A benchtop purifier stores its water in a tank that stands on the bench and feeds a tap by gravity.

Datum: x from the tank's middle, y backward from its front face, z up from the bench.

- Hold 40 L with the water at z 388.
- Six fittings have G3/8 shanks at least 18 mm long, which also pass a 1.6 mm washer and a 9 mm nut inside. The tap is at x 0, z 240 in front. At the back are floats at z 320 and 400, overflow at z 410, inlet and vent at z 426.
- An access neck with a 105.8 mm spigot and 121 mm flange needs a flat place at the back, at z 285.
- A drain boss with a 13.9 mm spigot sits at the back, at z 14; almost nothing may stay behind.
- A cabinet stands at x -147.
- Room: 300 wide, 500 deep, 530 high.
- It is sanitised with dilute bleach.
- Output is 3,000 a year.

Forty litres in one seamless skin suits rotational moulding in HDPE, which stands bleach. At about half an hour a cycle, one two-part aluminium mould covers 3,000 tanks in 1,500 hours.

The wall is 6 mm; with washer and nut that uses 16.6 mm of an 18 mm shank. The tank is 276 mm wide, which leaves 9 mm to the cabinet. Water would push flat flanks into that gap, so each has four channels 12 mm deep at 119 mm pitch. About 2 mm of bulge is expected, and 6 mm with creep, still to be tested.

The floor falls to a gutter 14 mm wide that leads to the drain hole. The tank stands on this gutter, a cross runner near the back and the foot of the front band.

Corners are rounded so that the melt fills them evenly. The hatch is routed out and the ports drilled after moulding, which places them better than moulded holes.

CAD program (CadQuery, mm):

```python
"""Tank."""

from math import cos, radians, tan
import cadquery as cq

MID, KNEE, KNEE_R = 239, 370, 120  # the side view is symmetric about MID; the facets begin at KNEE
FRONT_LEAN, BACK_LEAN = 20, 17
HALF, CORNER_R, SIDE_TOP = 138, 40, 460
PANEL_HALF, PANEL_FRONT, PANEL_TOP, BOW, CROWN = 115, 17, 463.5, 7, 4
BAND_HALF, BAND_DRAFT, BAND_BLEND = 57.5, 3, 2
BAND_LOW, BAND_HIGH, BAND_TOP, BAND_LEAN = 81, 403, 482, 19
BAND_FOOT = (33, 60)
WEDGE_END = 175
SEAM_Y = 55
TANK_BACK, TANK_SIDE_BACK, TANK_WALL, TANK_EDGE, RIB_EDGE = 454, 452, 6, 3, 6
POOL_R = 2.5  # the melt rounds the corners inside
CHANNEL_Y, CHANNEL_H, CHANNEL_DEPTH, CHANNEL_PITCH, CHANNEL_LEAN = 89, 58, 12, 119, 30
NOTCH_Y, NOTCH_W = 222, 14
GUTTER_W = 14
GUTTER_END = 433
RUNNER_Y = 385
RUNNER_L = 190
OUTLET_Z = 14
OUTLET_HOLE = 14
HATCH_Z, HATCH_HOLE = 285, 106
PORT_HOLE = 17
TAP_Z = 240


def rise(run, angle):
    return run * tan(radians(angle))


def outline(*points):
    """A polygon; a third number rounds that corner."""
    corners = [p[:2] for p in points]
    sketch = cq.Sketch().polygon([*corners, corners[0]])
    for u, v, radius in (p for p in points if len(p) == 3 and p[2] > 0):
        sketch = sketch.reset().vertices(cq.selectors.NearestToPointSelector((u, v, 0))).fillet(radius)
    return sketch.reset()


def side_view(front, back, top, back_knee, inset=0, edge=0):
    """The long octagon that the tank shows from the side."""
    front, back, top = front + inset, back - inset, top - inset
    knee, back_knee = KNEE - rise(inset, FRONT_LEAN / 2), back_knee - rise(inset, BACK_LEAN / 2)
    upper = [(front, knee, KNEE_R - inset), (front + rise(top - knee, FRONT_LEAN), top, edge - inset),
             (back - rise(top - back_knee, BACK_LEAN), top, edge - inset), (back, back_knee, KNEE_R - inset)]
    return outline(*upper, *[(y, 2 * MID - z, r) for y, z, r in reversed(upper)])


def panel(back, back_knee, half, edge, inset, step):
    """The middle of the tank, bowed at the front and crowned on top. It steps down to the flanks."""
    brow = max(5, edge + 0.5)
    sections = [
        side_view(PANEL_FRONT - BOW * swell, back, PANEL_TOP + CROWN * swell, back_knee, inset, brow)
        .moved(cq.Location((0, 0, x)))
        for x, swell in ((-half, 0), (0, 1), (half, 0))
    ]
    solid = cq.Workplane("YZ").placeSketch(*sections).loft()
    for side in (-1, 1):
        sections = [
            side_view(PANEL_FRONT + 1.5 * drop, back - drop, PANEL_TOP - drop, back_knee, inset, brow)
            .moved(cq.Location((0, 0, side * (half + drop))))
            for drop in (0, step)
        ]
        solid = solid.union(cq.Workplane("YZ").placeSketch(*sections).loft(ruled=True))
    return solid.edges().filter(lambda rim: abs(abs(rim.Center().x) - half) < 0.01).fillet(edge - inset)


def band(edge, inset=0):
    """The raised band of the front, which runs out on top as a wedge."""
    profile = (
        cq.Workplane("YZ", origin=(-HALF, 0, 0))
        .polyline([(0, BAND_LOW), (0, BAND_HIGH), (rise(BAND_TOP - BAND_HIGH, BAND_LEAN), BAND_TOP),
                   (SEAM_Y + 3, BAND_TOP + 1), (WEDGE_END, PANEL_TOP + 1), (WEDGE_END, BAND_LOW),
                   (BAND_FOOT[1] + BAND_LOW, BAND_LOW), (BAND_FOOT[1], 0), (BAND_FOOT[0], 0.5)])  # a ramp behind the foot
        .close()
    )
    if inset:
        profile = profile.offset2D(-inset, "intersection")
    flank = [(BAND_HALF - inset + rise(y, BAND_DRAFT), y) for y in (-1, WEDGE_END + 1)]
    drafted = (
        cq.Workplane("XY", origin=(0, 0, -1))
        .polyline([*flank, *[(-x, y) for x, y in reversed(flank)]])
        .close()
        .extrude(BAND_TOP + 6)
    )
    solid = profile.extrude(2 * HALF).intersect(drafted)
    if edge > inset:
        # the flanks all round, and the brow across the front
        solid = (
            solid.edges()
            .filter(lambda e: abs(e.Center().x) > 1 or e.Center().y < BAND_FOOT[0] + 4)
            .fillet(edge - inset)
        )
    return solid


def round_flank(solid, back_radius, inset=0, edge=6):
    """Rounds the +x face of the trunk: wide at the front, tighter at the back, top and bottom."""
    solid = solid.faces(">X").edges().filter(lambda e: e.Center().y < SEAM_Y).fillet(CORNER_R - inset)
    solid = solid.faces(">X").edges().sort(lambda e: e.Center().y)[-5:].fillet(back_radius - inset)
    if inset < edge:
        solid = solid.faces("<Z or >Z").edges().filter(lambda e: e.Center().x > 1).fillet(edge - inset)
    return solid


def tank_back(x, z):
    """A place on the back of the tank, with its z pointing out."""
    knee = min(max(z, 2 * MID - KNEE), KNEE)
    lean = BACK_LEAN * ((z > knee) - (z < knee))
    return cq.Location((x, TANK_BACK - rise(z - knee, lean), z), (lean - 90, 0, 0))


TAP_PORT = cq.Location((0, 0, TAP_Z), (90, 0, 0))
HATCH = tank_back(0, HATCH_Z)  # its sill lies level with the bottom of the tap's bore, so it is all but dry once the tap has run out
OUTLET = cq.Location((0, GUTTER_END, OUTLET_Z), (-90, 0, 0))
OVERFLOW, TANK_INLET, VENT = tank_back(-85, 410), tank_back(-40, 426), tank_back(15, 426)
FLOAT_PORTS = tank_back(65, 400), tank_back(85, 320)
TANK_PORTS = [TAP_PORT, TANK_INLET, VENT, OVERFLOW, *FLOAT_PORTS]


def tank_trunk(inset=0):
    """The ribbed trunk, or the room inside it."""
    edge = [(HALF + out, CHANNEL_H / 2 + rise(out, CHANNEL_LEAN) + inset / cos(radians(CHANNEL_LEAN)), r)
            for out, r in ((-CHANNEL_DEPTH - inset, 4 + inset), (5, 0))]
    channel = (
        cq.Workplane("XZ")
        .placeSketch(outline(*edge, *[(x, -z, r) for x, z, r in reversed(edge)]))
        .extrude(-TANK_BACK)
    )
    front = (
        cq.Workplane(cq.Plane(origin=(HALF, CHANNEL_Y, 0), xDir=(0, 0, 1), normal=(1, 2, 0)))
        .workplane(offset=-inset)
        .rect(400, 400)
        .extrude(-200)
    )
    channel = channel.cut(front)
    if inset > 0:
        channel = channel.faces("<Y").edges().sort(lambda e: e.Center().x)[:-1].fillet(inset / 2)
    channels = cq.Workplane("XY").newObject(
        [channel.val().moved(cq.Location((0, 0, MID + (k - 1.5) * CHANNEL_PITCH))) for k in range(4)]
    )

    trunk = (
        cq.Workplane("YZ")
        .placeSketch(side_view(PANEL_FRONT, TANK_SIDE_BACK, SIDE_TOP, KNEE, inset, edge=inset))
        .extrude(HALF - inset)
    )
    trunk = round_flank(trunk, 12, inset).cut(channels)
    trunk = (
        trunk.edges("|Y").edges(">X")
        .sort(lambda e: e.Center().z)[1:-1]
        .fillet(max(RIB_EDGE - inset, POOL_R))
    )
    notch = (
        cq.Workplane("XY", origin=(HALF, NOTCH_Y, 0))
        .box(NOTCH_W + 2 * inset, NOTCH_W + 2 * inset, CHANNEL_H, centered=(True, True, False))
        .edges("|Z")
        .fillet(3 + inset)
    )
    return trunk.cut(notch).mirror("YZ", union=True)


def gutter(inset=0):
    """The bowed floor falls to a gutter, which runs from the band's foot to the outlet. The tank stands on it and on a cross runner"""
    sole = GUTTER_W - 2 * rise(inset, 45 / 2)
    side = [(sole / 2, inset), (sole / 2 + 40, inset + 40)]
    solid = (
        cq.Workplane("XZ", origin=(0, GUTTER_END - inset, 0))
        .polyline([*side, *[(-x, z) for x, z in reversed(side)]])
        .close()
        .extrude(GUTTER_END - BAND_FOOT[1])
    )
    runner = (
        cq.Workplane("XY", origin=(0, RUNNER_Y, inset))
        .placeSketch(cq.Sketch().rect(RUNNER_L + sole, sole).vertices().fillet(sole / 2 - 1).reset())
        .extrude(19, taper=-45)
    )
    return solid.union(runner)


def seam(body, one, other):
    """The edges of a body along which its two parts meet."""
    parts = one.val(), other.val()

    def shared(edge):
        point = cq.Vertex.makeVertex(*edge.positionAt(0.5).toTuple())
        return all(point.distance(part) < 0.01 for part in parts)

    return body.edges().filter(shared)


def tank_middle(inset=0):
    """The bowed panel and the band, which wrap the trunk."""
    bowed = panel(TANK_BACK, KNEE, PANEL_HALF - 1 - rise(inset, 28), max(TANK_EDGE, inset + POOL_R), inset, step=7)
    raised = band(TANK_EDGE, inset)
    wrap = seam(bowed.union(raised), bowed, raised).fillet(BAND_BLEND + inset)
    drain = gutter(inset)
    middle = wrap.union(drain)
    if inset > 0:
        # the back end of the gutter
        middle = seam(middle, wrap, drain).sort(lambda e: e.Center().y)[-3:].fillet(inset)
    return middle


def tank_form(inset=0):
    return tank_trunk(inset).union(tank_middle(inset))


def bore(place, diameter):
    return cq.Workplane(cq.Plane(place)).cylinder(4 * TANK_WALL, diameter / 2)


tank = tank_form().cut(tank_form(TANK_WALL))
for port in TANK_PORTS:
    tank = tank.cut(bore(port, PORT_HOLE))
tank = tank.cut(bore(OUTLET, OUTLET_HOLE))
tank = tank.cut(bore(HATCH, HATCH_HOLE))

result = tank
```
